- A spacer in a grapple's hanger. A flat flag, screwed to the end of a hinge pin, must be bolted to the strap beside it so that the pin can't turn.
- Strap face and flag are parallel and 25 mm apart at the bolt.
- The bolt is an M12, tightened to about 60 kN. It passes the flag and screws into the strap, 108 mm from the pin's axis.
- The flag is about 65 mm wide there. A collar round the pin reaches 65 mm from the pin's axis.
- The pin's friction pushes the flag sideways with up to 4 kN.
- Exposed to rain and knocks; removed whenever the pin is drawn.
- 150 a year.

Clamping holds this joint, so the spacer must be stiff and stand square. It is a ring turned from S355 bar, 25 mm long to match the gap, with both ends faced parallel.

The bore is 13.5 mm, which lets the M12 bolt pass freely. The outside is 38 mm. The bolt's 60 kN then presses on about 930 mm², or 64 MPa, so the steel doesn't settle and the bolt stays tight. The width also stops it from tipping: 4 kN at a height of 25 mm makes 100 Nm, while the clamp holds against 60 kN × 18.5 mm, or 1,110 Nm.

At 38 mm it stays within the flag's width and 24 mm clear of the collar. The outer edges have 0.5 mm chamfers.

The model, in CadQuery:

```python
"""Flag post."""

import cadquery as cq

RING_COLLAR = (130, 25)

result = (
    cq.Workplane("XY")
    .circle(38 / 2)
    .circle(13.5 / 2)
    .extrude(RING_COLLAR[1])
    .edges("%CIRCLE")
    .edges(cq.selectors.RadiusNthSelector(-1))
    .chamfer(0.5)
)
```
